Where a servo's flat lead leaves its metal case, something must seal the gap and keep the wires off the edge. Datum: the lead's axis, at the case's outer face; mm.
- Notch in a 1.5 thick wall, which is thinned from inside to 1.35 over its lowest 0.9: 5.6 wide, from 2.0 below the axis to 1.3 above, open at the bottom. A cover with a sealing ring closes it from below.
- Lead: three wires side by side, each 1.2 across.
- A circuit board, 0.8 thick, starts 1.45 inside the outer face, its underside level with the notch's open end.
- The servo is tilted through a tight frame window: stand out no more than 3.5.
- The lead is bent and shaken in use, with dust, oil and damp, -10 to 60 °C.
- 20,000 a year.

Nitrile rubber stands oil and can be squeezed into the notch, so it seals there with no extra part. The middle is moulded 0.3 oversize at each side and at the top. Its flat foot presses on the cover's sealing ring.

Flanges 0.8 thick on both faces of the wall overlap the notch by 0.5 and keep the grommet from pulling through. The inner flange is cut away to 0.9 above the foot, because the board passes under it.

The slot is 3.45 x 1.05, which is 0.15 under the lead's size both ways, so it grips the wires. Alone it does not seal round them: between the round wires its flat sides leave four grooves, each about 0.6 wide and 0.5 deep, that would let damp and oil into the case. The slot is therefore filled over its whole 5.3 length with flexible polyurethane sealant as the lead is drawn in, and the lead lies still until this has cured. The model shows the grommet as moulded, with the slot empty. Silicone sealant won't do: its vapour fouls the brushes of the servo's motor in the closed case. Outside, a tapered boot 2.2 long spreads the bend. With its flange it stands 3.0 out. The mould parts on the lead's axis, and a blade forms the slot.

The model, in OpenSCAD:

```openscad
// Lead grommet. The lead's axis is x; the case's outer face lies at x = 0.

$fn = 96;

WIDTH = 20.2;
Z_CASE = 2.8;
CASE_WALL = 1.5;
BOARD_WALL = 1.35;
Z_BOARD_STOP = 3.7;
// lead exit, low enough to tilt through a frame's window
Z_LEAD = 4.8;
NOTCH_W = 5.6;
NOTCH_ABOVE = 1.3;
WIRE_D = 1.2;
GROMMET_RIM = 0.5;
GROMMET_FLANGE = 0.8;
BOOT_L = 2.2;
BOOT_WALL = 1.0;
// the notch squeezes the grommet on each side, and the grommet the lead; drawn unsqueezed
GROMMET_GRIP = 0.3;
LEAD_GRIP = 0.15;
NOTCH_H = Z_LEAD + NOTCH_ABOVE - Z_CASE;

BOOT_TAPER = 10;
foot = Z_CASE - Z_LEAD;
eps = 0.01;

// The grommet's slot for the flat three-wire lead, across x.
module lead_slot() {
    d = WIRE_D - LEAD_GRIP;
    hull()
        for (y = [-WIRE_D, WIRE_D])
            translate([y, 0]) circle(d = d);
}

// A flange's outline across x, with its top corners rounded.
module flange_profile() {
    w = NOTCH_W + 2 * GROMMET_RIM;
    h = NOTCH_H + GROMMET_RIM;
    hull() {
        translate([-w / 2, foot]) square([w, h - GROMMET_RIM]);
        for (side = [-1, 1])
            translate([side * (w / 2 - GROMMET_RIM), foot + h - GROMMET_RIM])
                circle(r = GROMMET_RIM);
    }
}

// The boot tapers outwards along the lead from the outer flange.
module boot() {
    r = WIRE_D / 2 + BOOT_WALL;
    translate([-GROMMET_FLANGE, 0, 0])
        rotate([0, -90, 0])
            hull()
                for (y = [-WIRE_D, WIRE_D])
                    translate([0, y, 0]) {
                        cylinder(h = BOOT_L, r1 = r, r2 = r - BOOT_L * tan(BOOT_TAPER));
                        translate([0, 0, -eps]) cylinder(h = eps, r = r);
                    }
}

module grommet() {
    w = NOTCH_W + 2 * GROMMET_GRIP;
    difference() {
        union() {
            for (x = [-GROMMET_FLANGE, CASE_WALL])
                translate([x, 0, 0])
                    rotate([90, 0, 90])
                        linear_extrude(GROMMET_FLANGE) flange_profile();
            // its flat foot presses on the case seal
            translate([-eps, -w / 2, foot])
                cube([CASE_WALL + 2 * eps, w, NOTCH_H + GROMMET_GRIP]);
            boot();
        }
        // the board passes under it
        translate([BOARD_WALL, -WIDTH / 2, foot - eps])
            cube([CASE_WALL, WIDTH, Z_BOARD_STOP - Z_CASE + eps]);
        // polyurethane sealant fills the grooves between the wires when the lead is drawn in
        rotate([90, 0, 90])
            linear_extrude(10, center = true) lead_slot();
    }
}

grommet();
```
